- Closes a wound stator slot on the rotor's side, keeping wires in and insulated from the tooth tips.
- Stack length 150 mm. The tooth tips' undersides lie at radius 39.7, with a 2.5 mm opening between them.
- An insulating channel 0.5 thick already lines the slot and ends 3 mm outside the stack at each end. Between its walls there is 7.1 mm at radius 39.7, widening to 8.7 at radius 44.2.
- It goes in last, from one end, over the finished coil.
- 600 V DC, switched; up to 145 °C; varnished afterwards.
- 90,000 a year, 18 to a motor.

A flat strip would cover the opening but leave a bare seam at each edge, where a wire could find the steel. So this is a cap: a back across the slot and two legs that lap 4.5 mm inside the liner's walls. Within the stack, any path from copper to tooth now has to run round that lap; at the stack's ends the shortest path goes over the cap's end and 3 mm back to the steel.

The legs spread with the slot, from 7.1 to 8.7 mm, and the back rests on the tooth tips, so the cap cannot fall toward the rotor. It slides in endwise.

It is extruded in PPSU, which stays stiff at 145 °C, and cut to 156 mm so that it ends level with the liner, 3 mm outside the stack. The wall is 0.5 mm, with outer corners of R0.8.

The part in FreeCAD (millimetres):

```python
"""Slot wedge."""

from math import cos, radians, tan

import FreeCAD as App
import Part
from FreeCAD import Vector

STACK_L = 150
SLOTS = 18
TOOTH_W = 5.8
SLOT_FROM = 39.7
LINER_T, LINER_CUFF, WEDGE_T, WEDGE_LAP, WEDGE_R = 0.5, 3, 0.5, 4.5, 0.8  # the wedge is a cap whose legs lap inside the liner
LINER_L = STACK_L + 2 * LINER_CUFF


def prism(points, z, height):
    """The solid standing on corners (u, v) or (u, v, corner radius)."""
    corners = [Vector(point[0], point[1], z) for point in points]
    solid = Part.Face(Part.makePolygon(corners + corners[:1])).extrude(Vector(0, 0, height))
    for u, v, radius in (point for point in points if len(point) == 3):
        middle = Vector(u, v, z + height / 2)
        edges = [e for e in solid.Edges if e.CenterOfMass.distanceToPoint(middle) < 1e-4]
        solid = solid.makeFillet(radius, edges)
    return solid


def slot_half(x, inset=0):
    """Half the width of a slot between parallel-sided teeth."""
    a = radians(180 / SLOTS)
    return x * tan(a) - (TOOTH_W / 2 + inset) / cos(a)


def cap_outline(inset):
    """The wedge's outside, or its inside, from the tip of one leg to the other's."""
    back, tip, side = SLOT_FROM + inset, SLOT_FROM + WEDGE_LAP, LINER_T + inset
    return [(tip, slot_half(tip, side)), (back, slot_half(back, side), WEDGE_R - inset), (back, -slot_half(back, side), WEDGE_R - inset), (tip, -slot_half(tip, side))]


wedge = prism(cap_outline(0) + cap_outline(WEDGE_T)[::-1], -LINER_CUFF, LINER_L)

result = wedge
Part.show(result)
```
